Please design the roof over a ball feeder's outlet. A pile of up to 120 table tennis balls (3 N) rests above a slow rotor with four pockets. Where the balls leave, a second ball must not drop in and be pinched, and those leaving must stay down. Users take this part off to free a jam, and should see the jam first.

Datum: rotor axis, and the floor that the balls roll on (z = 0).
- Balls: up to 40.6 mm, centres on a 52 mm radius. They leave on a tangent at −45° and bend toward −90°, on a 45 mm radius about x = 45, y = −92.
- Rotor: top at z = 36; a cone inside 27 mm radius rises to z = 44, with wire fingers inside 25.2 mm.
- Surrounding ring: 74 mm radius.
- Two lugs on it, tops at z = 50, with screw pilots for 2.9 mm screws at 66 mm radius, at −25° and −115°. They are 8 mm wide inside and 14 mm at the ring.

A pinched ball can push up with about 12 N. 20,000 a year.

The user must see the jam, and a pinched ball pushes hard from below, so this is clear polycarbonate, moulded in a polished tool.

It is a 122° sector from −131° to −9°, which covers the whole outlet. It runs from 28 mm radius, clear of cone and fingers, to 73.5 mm, 0.5 mm inside the ring. A 2 mm flange carries a hollow hood with 2 mm walls. The hood's top slopes about 12° toward the rotor, so balls roll off it to the pockets.

Three ribs underneath, 1.4 mm wide and 5 mm apart, follow the balls' path round, along the tangent and into the bend. Their lower edges are at z = 42.5, which leaves 1.9 mm over the largest ball.

The outer wall is notched to straddle the lugs. Two seats inside the hood rest on them, with 3.4 mm holes and 6.2 mm bores above for the screw heads. Both screws come out from above.

The part in CadQuery (millimetres):

```python
"""Feeder guide. Here z = 0 is its underside, 42.5 mm above the floor that the balls roll on.

WELL_TOP and SEAT_Z count from a level 53 mm below that floor.
"""

import math
import cadquery as cq

DRAFT, RIB_DRAFT = 1, 0.6
THIN_WALL = 2
RIB = 1.4
PUNCHED = 3.4
HEAD_BORE = 6.2
WELL_R = 74
WELL_TOP = 95.5
PITCH_R = 52
OUTLET_R = 45
OUTLET_Y = -92
GUIDE_FROM, GUIDE_TO, GUIDE_IN, GUIDE_OUT, HOOD_H = -131, -9, 28, 73.5, 15
GUIDE_LUGS, GUIDE_SCREW_R, GUIDE_LUG_W, RAIL_PITCH = (-25, -115), 66, 14, 5
SEAT_Z = 103
COLUMN_BOSS_D = 9.4


def polar(radius, angle):
    return radius * math.cos(math.radians(angle)), radius * math.sin(math.radians(angle))


def slope(angle):
    return math.tan(math.radians(angle))


def level(z):
    return cq.Workplane("XY", origin=(0, 0, z))


def tangent_angle(a, b):
    """Direction of the outward normal of the tangent from circle a to circle b."""
    return math.degrees(math.atan2(b[1] - a[1], b[0] - a[0]) - math.acos((a[2] - b[2]) / math.dist(a[:2], b[:2])))


def sector(inner, outer, start, end, radius, inset=0):
    """Ring sector with rounded corners, drawn in by inset on all sides."""
    inner, outer = inner + inset, outer - inset
    turn_in = math.degrees(math.asin(inset / inner))
    turn_out = math.degrees(math.asin(inset / outer))
    middle = (start + end) / 2
    wire = (
        cq.Workplane("XY")
        .moveTo(*polar(inner, start + turn_in))
        .lineTo(*polar(outer, start + turn_out))
        .threePointArc(polar(outer, middle), polar(outer, end - turn_out))
        .lineTo(*polar(inner, end - turn_in))
        .threePointArc(polar(inner, middle), polar(inner, start + turn_in))
        .close()
        .val()
    )
    face = cq.Face.makeFromWires(wire)
    return face.fillet2D(radius - inset, face.Vertices())


GUIDE_SCREWS = [polar(GUIDE_SCREW_R, angle) for angle in GUIDE_LUGS]


def roof_rails():
    """Three rails over the balls' way: round the pitch circle, along the tangent and through the outlet's bend."""
    leave = tangent_angle((OUTLET_R, OUTLET_Y, -OUTLET_R), (0, 0, PITCH_R))
    run = math.sqrt(OUTLET_R**2 + OUTLET_Y**2 - (OUTLET_R + PITCH_R) ** 2)
    across = polar(1, leave)
    along = (across[1], -across[0])
    foot, top = RIB / 2, RIB / 2 + HOOD_H * slope(RIB_DRAFT)
    bend = PITCH_R + OUTLET_R

    def section(x, distance):
        origin = (along[0] * distance, along[1] * distance, 0)
        return (
            cq.Workplane(cq.Plane(origin=origin, xDir=(*across, 0), normal=(*along, 0)))
            .polyline([(x - foot, 0), (x + foot, 0), (x + top, HOOD_H), (x - top, HOOD_H)])
            .close()
        )

    rails = cq.Workplane("XY")
    for k in (-1, 0, 1):
        x = PITCH_R + k * RAIL_PITCH
        rail = (
            section(x, 0)
            .extrude(run)
            .union(section(x, 0).revolve(-leave, (0, 0), (0, 1)))
            .union(section(x, run).revolve(-leave, (bend, 0), (bend, 1)))
        )
        rails = rails.add(rail.vals())
    return rails.combine()


def hood_body(inset):
    outline = sector(GUIDE_IN + 1, WELL_R - 2, GUIDE_FROM + 3, GUIDE_TO - 3, 5, inset)
    # the top slopes to the middle and sheds the balls
    above = (
        cq.Workplane("XZ")
        .polyline([(20, 3 - inset), (WELL_R, HOOD_H - inset), (WELL_R, HOOD_H + 5), (20, HOOD_H + 5)])
        .close()
        .revolve(360, (0, 0), (0, 1))
    )
    return cq.Workplane("XY").add(outline).extrude(HOOD_H + 1, taper=3).cut(above)


def guide_notch(angle):
    """Where the guide's outer wall straddles a lug of the surrounding ring."""
    inner, outer = GUIDE_SCREW_R, WELL_R + 2
    return (
        cq.Workplane("XY")
        .center((inner + outer) / 2, 0)
        .rect(outer - inner, GUIDE_LUG_W + 1)
        .extrude(SEAT_Z - WELL_TOP, taper=3)
        .rotate((0, 0, 0), (0, 0, 1), angle)
    )


seat = SEAT_Z - WELL_TOP

guide = (
    cq.Workplane("XY")
    .add(sector(GUIDE_IN, GUIDE_OUT, GUIDE_FROM, GUIDE_TO, 4))
    .extrude(THIN_WALL, taper=DRAFT)
    .union(hood_body(0))
    .cut(hood_body(THIN_WALL))
)

# rails that keep the balls down, and the screws' seats
seats = level(seat).pushPoints(GUIDE_SCREWS).circle(COLUMN_BOSS_D / 2).extrude(HOOD_H, taper=-DRAFT)
guide = guide.union(roof_rails().union(seats).intersect(hood_body(THIN_WALL / 2)))

for lug in GUIDE_LUGS:
    guide = guide.cut(guide_notch(lug))

guide = guide.cut(level(seat).pushPoints(GUIDE_SCREWS).circle(PUNCHED / 2).extrude(THIN_WALL))
guide = guide.cut(
    level(seat + THIN_WALL).pushPoints(GUIDE_SCREWS).circle(HEAD_BORE / 2).extrude(HOOD_H, taper=-DRAFT)
)

result = guide
```
